A gantry robot lifts sheets with a frame of light bars that carries suction cups. This bar joins two parallel bars, each 40 mm square, whose facing sides are 295 mm apart and whose upper faces are level. The inner one is held by the robot; the outer one hangs from this bar and loads its end with about 150 N. On the upper face, 20 mm from the inner end, a strap over the joint is held by an M8 screw. The frame rides on the vertical axis, so mass counts, and cups get moved when sheets change. Four to a frame makes 240 a year.

Movable cups and low mass point to slotted aluminium profile. I use a 40 x 40 mm section in 6063-T6, level with its neighbours, with slots for M8 nuts above and below. The sides stay closed.

The bar works as a cantilever: 150 N x 315 mm = 47 N m at the inner joint. Counting only the two side walls at their thinnest, 2.5 mm, that is 35 MPa, so the hollow section has strength to spare.

The profile's core has a 6.8 mm bore, which is the tapping size for M8. Each end is therefore simply tapped 22 mm deep, and a screw through the neighbouring bar pulls the joint together without brackets. Without the strap's help, that screw would see about 2.4 kN. The bar is sawn to 295 mm, its ends are deburred, and there is nothing else to machine.

The model, in build123d:

```python
"""Cross bar."""

from typing import NamedTuple
from build123d import *

UP = (0, 0, 1)
RIGHT = (1, 0, 0)
BACK = (0, 1, 0)
FRONT = (0, -1, 0)
HANGING = (Align.CENTER, Align.CENTER, Align.MAX)
PITCH = {5: 0.8, 6: 1, 8: 1.25, 10: 1.5, 12: 1.75, 16: 2, 20: 2.5}
CLEARANCE = {5: 5.5, 6: 6.6, 8: 9, 10: 11, 12: 13.5, 16: 17.5}
COUNTERBORE = {6: 11, 8: 14, 10: 18, 12: 20}
COUNTERSINK = 2.24  # head of ISO 10642, in diameters
LEAD_IN = 0.5


class Holes(NamedTuple):
    """Like holes: their mouths, the way these look, and what the holes are for."""

    at: list
    out: tuple
    d: float
    depth: float
    kind: str = "plain"  # plain, tapped, reamed or bored
    screw: int = 0
    seat: float = 0  # depth of a counterbore
    sunk: bool = False
    blind: bool = False
    pitch: float = 0

    @property
    def drilled(self):
        """How deep the drill's full diameter goes."""
        return self.depth + self.blind * (2.5 * self.pitch or 0.5)


def clear(screw, at, out, depth, flush=False, **more):
    """Clearance holes; flush: counterbored for the socket head."""
    return Holes(at, out, CLEARANCE[screw], depth, screw=screw, **{"seat": flush * (screw + 0.5), **more})


def tapped(screw, at, out, depth, blind=False, pitch=0):
    return Holes(at, out, screw, depth, "tapped", screw, blind=blind, pitch=pitch or PITCH[screw])


def facing(point, out):
    """A place at the point, with its z along out."""
    return Location(Plane(point, z_dir=out))


def mirrored(half):
    return half + [(-x, y) for x, y in reversed(half)]


BAR, BAR_R, BAR_CORE, BAR_WEB, BAR_WALL = 40, 2, 6.8, 6.5, 4.5  # profile 40 x 40 with two slots for M8 slot nuts
SLOT_HALF = [(4.1, 0), (4.1, -4.3), (10, -4.3), (10, -6.5), (4.5, -12)]
BAR_VOID = [(BAR / 2 - BAR_WALL, 8), (17.5, 10), (17.5, 17.5), (12.5, 17.5), (12.5, 12.4), (BAR_WEB, 6.4)]
TOOL_L, TOOL_W, INNER_Y, CROSS_X = 1330, 900, 95, 222
OUTER_Y = (TOOL_W - BAR) / 2
CROSS_Y = (OUTER_Y + INNER_Y) / 2
CENTRE_CUP_Y = 365
BUSH_D = 16


def bar_holes(length, joints=(), ends=True):
    """Holes across a bar, in which a screw's head bears on the wall next to the other bar; and threads in its core."""
    across = {"joints": clear(8, [(BAR / 2, y, -BAR / 2) for y in joints], RIGHT, BAR, seat=BAR - BAR_WALL)} if joints else {}
    return across | {name: tapped(8, [(0, way[1] * length / 2, -BAR / 2)], way, 22) for name, way in (("front", FRONT), ("back", BACK)) if ends}


BAR_L = {"Side bar": TOOL_W, "Long bar": TOOL_L - 2 * BAR, "Cross bar": OUTER_Y - INNER_Y - BAR, "Centre bar": OUTER_Y - INNER_Y - BAR, "Middle bar": 2 * INNER_Y - BAR}
BAR_HOLES = {"Side bar": bar_holes(TOOL_W, (-OUTER_Y, -INNER_Y, INNER_Y, OUTER_Y), False), "Long bar": bar_holes(BAR_L["Long bar"], (-CROSS_X, 0, CROSS_X)),
             "Cross bar": bar_holes(BAR_L["Cross bar"]), "Middle bar": {},
             "Centre bar": bar_holes(BAR_L["Centre bar"]) | {"plunger": Holes([(0, CENTRE_CUP_Y - CROSS_Y, 0)], UP, BUSH_D + 0.5, BAR)}}


def drill(table):
    """Cuts the holes into the part that is being built."""
    for holes in table.values() if isinstance(table, dict) else table:
        with Locations(*[facing(p, holes.out) for p in holes.at]):
            r = holes.d / 2
            Cylinder(r, holes.depth, align=HANGING, mode=Mode.SUBTRACT)
            if holes.blind:
                Cylinder(r - (holes.pitch or 0.2) / 2, holes.drilled, align=HANGING, mode=Mode.SUBTRACT)
            if holes.seat:
                Cylinder(COUNTERBORE[holes.screw] / 2, holes.seat, align=HANGING, mode=Mode.SUBTRACT)
            if holes.sunk or holes.kind in ("reamed", "bored"):
                mouth = COUNTERSINK * holes.screw / 2 if holes.sunk else r + LEAD_IN
                Cone(r, mouth, mouth - r, align=HANGING, mode=Mode.SUBTRACT)


def bar_section():
    slot = [(x, y + BAR / 2) for x, y in mirrored(SLOT_HALF)]
    void = BAR_VOID + [(x, -y) for x, y in reversed(BAR_VOID)]
    with BuildSketch(Plane.XZ.shift_origin((0, 0, -BAR / 2))) as sketch:
        RectangleRounded(BAR, BAR, BAR_R)
        Circle(BAR_CORE / 2, mode=Mode.SUBTRACT)
        with PolarLocations(0, 2):
            Polygon(*slot, align=None, mode=Mode.SUBTRACT)
            Polygon(*void, align=None, mode=Mode.SUBTRACT)
    return sketch.sketch


name = "Cross bar"

with BuildPart() as part:
    extrude(bar_section(), BAR_L[name] / 2, both=True)
    drill(BAR_HOLES[name])

result = part.part
```
